- A cross wall in the housing behind a gas burner. It keeps the flames' hot air away from the gas valves.
- Datum: centre line of the housing, and the top face of its floor.
- Side walls: 121.2 mm to either side, spreading 1.75° each toward the back. They rise from the floor in a bend of 2 mm inside radius.
- Cover: underside 149.4 mm up, rising 8.5° toward the back.
- Three feed tubes of 25.4 mm pass at x −24, 36 and 96, 15.5 mm up, each up to 2 mm off its place.
- A 6.35 mm gas line passes at x 40, 40.7 mm up. Its nut, 14 mm across flats, is on it when the housing slides over.
- Burner leads pass at x 6 and 66, 65 mm up, in grommets for 12 mm holes.
- Carries no load. 500 a year.

This wall carries nothing, so 1.9 mm DC01 is plenty. A flange 11 mm wide on each side gives the spot welder a landing on the side walls. The flanges are folded 1.75° short of square, to lie flat on walls that spread.

The housing slides over tubes that are already there, so the openings are sized for that move. Each feed tube gets a notch 30 mm wide, open at the floor, with 2.3 mm free all round for tubes that stand off their place. The gas line gets a slot 22 mm wide that runs up out of the middle notch. Its nut is 16.2 mm over the corners and goes through with room to spare.

Two 12 mm holes take the grommets. The top edge stops 1 mm under the cover, so the wall never holds the cover up.

All openings are cut in the flat blank by laser, and two folds finish it.

CAD program (FreeCAD, mm):

```python
"""Partition.
The origin lies on the table under the burner's centre, and +y is toward the back:
the floor's top face is at z = 20.9, and the wall's front face at y = 391."""

import math
import FreeCAD as App
import Part
from FreeCAD import Vector


def cos(angle):
    return math.cos(math.radians(angle))


def sin(angle):
    return math.sin(math.radians(angle))


def tan(angle):
    return math.tan(math.radians(angle))


SHEET = 1.9
BEND_R = 2
SEAM_Z = {"Outer": 127, "Middle": 118, "Inner": 109}
SHELL_H = 18
FEED_PITCH, FEED_MIDDLE = 60, 36  # off centre, to pass a foot of the burner's frame
FEED_X = {"Outer": FEED_MIDDLE + FEED_PITCH, "Middle": FEED_MIDDLE - FEED_PITCH, "Inner": FEED_MIDDLE}
PILOT_ANGLE, PILOT_SLOPE, PILOT_REST_R = 80, 6, 150
POST_AT = 222
POST_L = 40
FRONT_Y = 320.5
PARTITION_Y = 391
FLOOR_Z = 19
FLOOR_TOP = FLOOR_Z + SHEET
FRONT_HALF = 121
TAPER = 1.75
WALL_FLANGE = 11
COVER_Z = 160.8
COVER_RISE = 8.5
GROMMET_X = {"couples": 6, "spark": 66}
GROMMET_Z = 86
GROMMET_HOLE = 12
FEED_NOTCH = 30
LINE_NOTCH = 22
MANIFOLD_H = 57.15
MANIFOLD_TOP = FLOOR_TOP + MANIFOLD_H
OUTLET_H = 15.5
GALLERY_DOWN = 16.5
FEED_Z, LINE_Z = FLOOR_TOP + OUTLET_H, MANIFOLD_TOP - GALLERY_DOWN
PORT_WASHER = (13.5, 10.2, 1)
FLIP = App.Rotation(Vector(1, 0, 0), 180)


def half_width(y):
    return FRONT_HALF + (y - FRONT_Y) * tan(TAPER)


PILOT = (
    App.Placement(Vector(0, 0, 0), App.Rotation(Vector(0, 0, 1), PILOT_ANGLE))
    * App.Placement(Vector(PILOT_REST_R, 0, SEAM_Z["Middle"] + SHELL_H + 0.05),
                    App.Rotation(Vector(0, 1, 0), -PILOT_SLOPE))
    * App.Placement(Vector(-PILOT_REST_R, 0, 0), App.Rotation())
)
POST_UNION = PILOT * App.Placement(Vector(POST_AT, 0, -POST_L - PORT_WASHER[2]), FLIP)
LINE_KNEE = POST_UNION.multVec(Vector(0, 0, (POST_UNION.Base.z - LINE_Z) / cos(PILOT_SLOPE)))


def folded_flange(x, y, low, high, t, angle, length, corner, radius=BEND_R):
    """The bend at the wall's right end x and the flange beyond it, with its free corners rounded."""
    centre = Vector(x, y + t + radius, low)
    along = Vector(cos(angle), sin(angle), 0) * length

    def on_bend(r, turn):
        return centre + Vector(sin(turn), -cos(turn), 0) * r

    outer = [on_bend(radius + t, turn) for turn in (0, angle / 2, angle)]
    inner = [on_bend(radius, turn) for turn in (0, angle / 2, angle)]
    section = Part.Wire([
        Part.Arc(*outer).toShape(),
        Part.LineSegment(outer[2], outer[2] + along).toShape(),
        Part.LineSegment(outer[2] + along, inner[2] + along).toShape(),
        Part.LineSegment(inner[2] + along, inner[2]).toShape(),
        Part.Arc(*reversed(inner)).toShape(),
        Part.LineSegment(inner[0], outer[0]).toShape(),
    ])
    solid = Part.Face(section).extrude(Vector(0, 0, high - low))
    end_y = (outer[2] + along).y
    corners = [e for e in solid.Edges if e.Length < 2 * t and e.CenterOfMass.y > end_y - 0.5]
    return solid.makeFillet(corner, corners)


def slot(x, low, high, width, y, t):
    """An upright slot through the wall, with its end centres at the heights low and high."""
    r = width / 2
    y -= 1
    profile = Part.Wire([
        Part.LineSegment(Vector(x - r, y, low), Vector(x - r, y, high)).toShape(),
        Part.Arc(Vector(x - r, y, high), Vector(x, y, high + r), Vector(x + r, y, high)).toShape(),
        Part.LineSegment(Vector(x + r, y, high), Vector(x + r, y, low)).toShape(),
        Part.Arc(Vector(x + r, y, low), Vector(x, y, low - r), Vector(x - r, y, low)).toShape(),
    ])
    return Part.Face(profile).extrude(Vector(0, t + 2, 0))


y = PARTITION_Y
top = COVER_Z + (PARTITION_Y - FRONT_Y) * tan(COVER_RISE) - 2

t = SHEET
half = half_width(y) - t / cos(TAPER) - (BEND_R + t) * tan(45 - TAPER / 2)
low, high = FLOOR_TOP + BEND_R + 1, top - 2
flange = folded_flange(half, y, low, high, t, 90 - TAPER, WALL_FLANGE, 2)

wall = Part.makeBox(2 * half, t, top - FLOOR_TOP, Vector(-half, y, FLOOR_TOP))
for x in FEED_X.values():
    wall = wall.cut(slot(x, FLOOR_TOP - OUTLET_H, FLOOR_TOP + OUTLET_H, FEED_NOTCH, y, t))
wall = wall.cut(slot(LINE_KNEE.x, FEED_Z, LINE_Z, LINE_NOTCH, y, t))
for x in GROMMET_X.values():
    wall = wall.cut(Part.makeCylinder(GROMMET_HOLE / 2, t + 2, Vector(x, y - 1, GROMMET_Z), Vector(0, 1, 0)))

wall = wall.multiFuse([flange, flange.mirror(Vector(0, 0, 0), Vector(1, 0, 0))]).removeSplitter()

result = wall
Part.show(result)
```
